A fire nozzle for 40 L/s changes from jet to fog by a part that slides on its barrel; 100 are needed a year. The datum is the barrel's lip, with the part fully forward. The barrel is 89.8 mm across, with 3 mm O-rings 26 and 51 mm behind the lip and two 8.5 mm screw heads, opposite each other, 131 mm behind, which guide it and stop it after 25 mm of travel. A collar blocks the way 196 mm behind. Water leaves the 80 mm lip as a cone opening at 45° to the axis. An actuator pushes with up to 500 N through a 15 mm post, held by an M6 screw 21 mm behind the lip and a quarter turn from the guide screws, its foot 65 mm off the axis. Water is dirty at times.

Forward, it must catch the cone at once; drawn back, it must let the cone open and then break it up. So the 90 mm bore runs 6 mm past the lip, and the mouth widens to 112 mm at the tip, 44 mm out. Drawn back 25 mm, the tip meets the cone, and 24 half-round pockets leave teeth that tear it into fog.

I turn it from 6061 tube and anodise it for wear and corrosion. The body is 110 mm outside. The head grows to 134 mm, so that the post's M6 hole ends 6.5 mm short of the bore and can't leak.

Two slots, 9 mm wide, ride on the screw heads and set the stroke. Both O-rings stay in plain bore throughout, but pass the slots at assembly, so the edges are tumbled smooth.

CAD program (CadQuery, mm):

```python
"""Sleeve. Forward it gathers the water into a jet; drawn back, it frees the cone of 90 degrees, which its teeth break into fog.
Drawn forward: the barrel's lip is at z = 351, and the jet leaves toward +z."""

import cadquery as cq

COLLAR_D = 106
BARREL_D = 90
SLEEVE, SLEEVE_D, HEAD_Z, HEAD_D, SLEEVE_STROKE = (182, 395), 110, 295, 134, 25
GUIDE_Z = 220
GUIDE_W = 9
FOG_D = 112
FOG_TEETH = 24
ACTUATOR_EYES = (141, 330)
SPOT_DEPTH = 2
PITCH = {3: 0.5, 4: 0.7, 5: 0.8, 6: 1, 8: 1.25, 10: 1.5, 12: 1.75, 16: 2}
POST_FEET = (COLLAR_D / 2 - SPOT_DEPTH, HEAD_D / 2 - SPOT_DEPTH)


def turned(*corners):
    """Half section of a turned piece, from corners (diameter, z) or (diameter, z, chamfer)."""
    points = [cq.Vector(c[0] / 2, c[1]) for c in corners]
    outline = []
    for k, (corner, p) in enumerate(zip(corners, points)):
        beside = (points[k - 1], points[(k + 1) % len(points)])
        outline += [p + (q - p).normalized() * corner[2] for q in beside] if len(corner) > 2 else [p]
    return cq.Workplane("XZ").polyline([(p.x, p.y) for p in outline]).close()


def tapped(place, d, depth):
    """A blind tapped hole at a workplane, with its core hole two pitches deeper."""
    core_d = round(d - PITCH[d] + 0.01, 1)
    thread = place.circle(d / 2).extrude(-depth, combine=False)
    core = place.circle(core_d / 2).extrude(-(depth + 2 * PITCH[d]), combine=False)
    return thread.union(core)


def spot_faced(place, d, depth, face):
    """A tapped hole in a spot face on a round piece."""
    spot = place.circle(face / 2).extrude(2 * SPOT_DEPTH, combine=False)
    return spot.union(tapped(place, d, depth))


back, tip = SLEEVE
sleeve = turned(
    (BARREL_D, back, 1.5), (SLEEVE_D, back, 3), (SLEEVE_D, HEAD_Z), (HEAD_D, HEAD_Z, 8), (HEAD_D, tip, 3), (FOG_D, tip), (FOG_D, tip - 8),
    (BARREL_D + 1, tip - 14), (BARREL_D + 1, tip - 36), (BARREL_D, tip - 38),
).revolve(360, (0, 0), (0, 1))

teeth = (
    cq.Workplane("XY", origin=(0, 0, tip))
    .polarArray(FOG_D / 2, 0, 360, FOG_TEETH)
    .circle(5)
    .extrude(-7)
)
guides = (
    cq.Workplane("XZ", origin=(0, 0, GUIDE_Z + SLEEVE_STROKE / 2))
    .slot2D(SLEEVE_STROKE + GUIDE_W, GUIDE_W, 90)
    .extrude(SLEEVE_D, both=True)
)
foot = cq.Workplane("YZ", origin=(POST_FEET[1], 0, ACTUATOR_EYES[1]))

result = sleeve.cut(teeth).cut(guides).cut(spot_faced(foot, 6, 11.5, 18))
```
